At the driven end of a ball-screw slide, this part closes the slide's body and holds the screw endwise. Datum: z from the slide's foot, y from its centre line, x outward from the body's end.

- Body: 40 wide, 44 high, with M3 threads at y ±15, z 5. Two 3 mm pins stand 10 proud at y ±17, z 15: a round dowel at y −17, and at y 17 a diamond pin, which bears only up and down.
- Screw: 8 mm, axis at z 30. Its shoulder is at x 8, followed by a 6 mm journal with two 696 bearings (6 × 15 × 5) and a lock nut.
- A motor plate with a 12.5 bore bolts on outside, with M3 screws at y ±12, z 19 and 37.
- A cover strip, 20 wide and 1.5 thick, ends on top, flush at z 44. Its M3 screws are at x 4.5, y ±6.5.
- Thrust is 150 N either way.
- Yearly number: 60.

The bearings must stay put under thrust in both directions, without a separate retaining ring. The shoulder at x 8 and two 5 mm bearings put their outer face at x 18, so I make the block 18 mm thick. The 15 mm seat is 10 mm deep and the bearings nominally end flush. The motor plate closes over them and keeps the outer rings between itself and a shoulder bored to 12.5 mm. It doesn't clamp them: each bearing may be up to 0.12 mm narrower than 5, so with the plate alone the pair could shift by up to 0.24 mm when the thrust reverses. I therefore have the outer rings bonded into the seat, pushed against the shoulder, with bearing retaining compound and an activator for aluminium. Over π × 15 × 9.76 = 460 mm², 150 N loads the bond with only 0.33 N/mm², which such a compound carries many times over. The seat is bored to 15 H7, so the rings slide in with at most 0.026 mm of play for the compound to fill. It goes on thinly, and only on the seat, to keep it out of the balls. Worn bearings are replaced together with the block.

Seat and clearance bore are cut from the same side in one setting, so they share an axis. That axis is set to the slide by the pin holes, reamed 11 mm deep for pins that stand 10 proud.

I mill it from 6061, to the body's own outline, and anodise it with the seat and the pin holes plugged: a coat of 10 µm would narrow them by about 0.01 mm, which is the whole tolerance of a 3 H7 hole. The two fixing screws are sunk 5 mm, so the motor plate lies flat. A recess 21 mm wide and 1.5 deep brings the strip flush.

CAD program (build123d, mm):

```python
"""Bearing block."""

from build123d import *

UP = (0, 0, 1)
RIGHT = (1, 0, 0)
LEFT = (-1, 0, 0)
SIDES = (-1, 1)
PITCH = {3: 0.5, 4: 0.7, 5: 0.8, 6: 1, 8: 1.25}
CLEAR = {3: 3.4, 4: 4.5, 5: 5.5, 6: 6.6, 8: 9}
COUNTERBORE = {3: 6.5, 4: 8.5, 5: 10, 6: 11, 8: 15}
DOWEL_LEAD = 0.3  # ISO 2338 m6 pins stand in reamed H7 holes, with this lead-in
MODULE_W = 40
MODULE_H = 44
SCREW_Z = 30
STRIP_W = 20
STRIP_T = 1.5
PORTS = [(s * 15, 5) for s in SIDES]  # end screws, y and z
END_DOWELS = [(s * 17, 15) for s in SIDES]
CAP_T = 10
BEARING_BLOCK_T = 18
STRIP_SCREW_Y = 6.5
STRIP_SCREW_X = 4.5
FIXED_SEAT = 15  # H7; the outer rings of two 696 bearings are bonded in, against the shoulder
PLATE_SCREWS = [(s * 12, z) for s in SIDES for z in (19, 37)]
HANGS = (Align.CENTER, Align.CENTER, Align.MAX)
CUT = Mode.SUBTRACT


def facing(points, way):
    return [Location(Plane(Vector(p), z_dir=way)) for p in points]


def on_x(points, x):
    return [(x, y, z) for y, z in points]


def box(x0, x1, y0, y1, z0, z1, r=0, along="z", mode=Mode.ADD):
    """A block between those faces; r rounds its four edges that run along that axis."""
    x, y, z = sorted((x0, x1)), sorted((y0, y1)), sorted((z0, z1))
    plane, u, v, w = {"z": (Plane.XY, x, y, z), "x": (Plane.YZ, y, z, x), "y": (Plane.ZX, z, x, y)}[along]
    with BuildSketch(plane.offset(w[0])) as outline:
        with Locations((sum(u) / 2, sum(v) / 2)):
            RectangleRounded(u[1] - u[0], v[1] - v[0], r) if r else Rectangle(u[1] - u[0], v[1] - v[0])
    extrude(outline.sketch, amount=w[1] - w[0], dir=plane.z_dir, mode=mode)


def prism(corners, plane, start, end, mode=Mode.ADD):
    """A polygon on the plane, drawn out along its normal; a corner's third number is its radius."""
    with BuildSketch(plane.offset(start)) as outline:
        with BuildLine():
            Polyline(*[c[:2] for c in corners], close=True)
        make_face()
        for c in corners:
            if len(c) > 2:
                fillet(outline.vertices().sort_by_distance((*c[:2], 0))[0], c[2])
    extrude(outline.sketch, amount=end - start, dir=plane.z_dir, mode=mode)


def drill(points, way, d, depth, lead_in=0):
    """Holes into the face that looks along way."""
    with Locations(*facing(points, way)):
        Cylinder(d / 2, depth, align=HANGS, mode=CUT)
        if lead_in:
            Cone(d / 2, d / 2 + lead_in, lead_in, align=HANGS, mode=CUT)


def tap(points, way, d, depth):
    """Blind threads, with the core hole three pitches deeper."""
    drill(points, way, d, depth)
    drill(points, way, round(d - PITCH[d], 1), depth + 3 * PITCH[d])


def counterbore(points, way, d, depth, sunk):
    drill(points, way, CLEAR[d], depth)
    drill(points, way, COUNTERBORE[d], sunk)


def ream(points, way, d, depth):
    """Dowel holes."""
    drill(points, way, d, depth, lead_in=DOWEL_LEAD)


def module_outline():
    w = MODULE_W / 2
    return [(-w, 0), (w, 0), (w, MODULE_H - 2), (w - 2, MODULE_H), (2 - w, MODULE_H), (-w, MODULE_H - 2)]


def end_piece(t, sunk):
    """What closes a body's end, from x = 0 outward: it carries the cover strip, sits on two dowels and is held by two screws."""
    prism(module_outline(), Plane.YZ, 0, t)
    box(0, t, -STRIP_W / 2 - 0.5, STRIP_W / 2 + 0.5, MODULE_H - STRIP_T, MODULE_H, mode=CUT)
    counterbore(on_x(PORTS, t), RIGHT, 3, t, sunk)
    ream(on_x(END_DOWELS, 0), LEFT, 3, min(t, CAP_T + 1))
    tap([(STRIP_SCREW_X, s * STRIP_SCREW_Y, MODULE_H - STRIP_T) for s in SIDES], UP, 3, 5.5)


t = BEARING_BLOCK_T
with BuildPart() as block:
    end_piece(t, 5)
    drill([(t, 0, SCREW_Z)], RIGHT, 12.5, t)
    drill([(t, 0, SCREW_Z)], RIGHT, FIXED_SEAT, 10, lead_in=0.4)
    tap(on_x(PLATE_SCREWS, t), RIGHT, 3, 7.5)

result = block.part
```
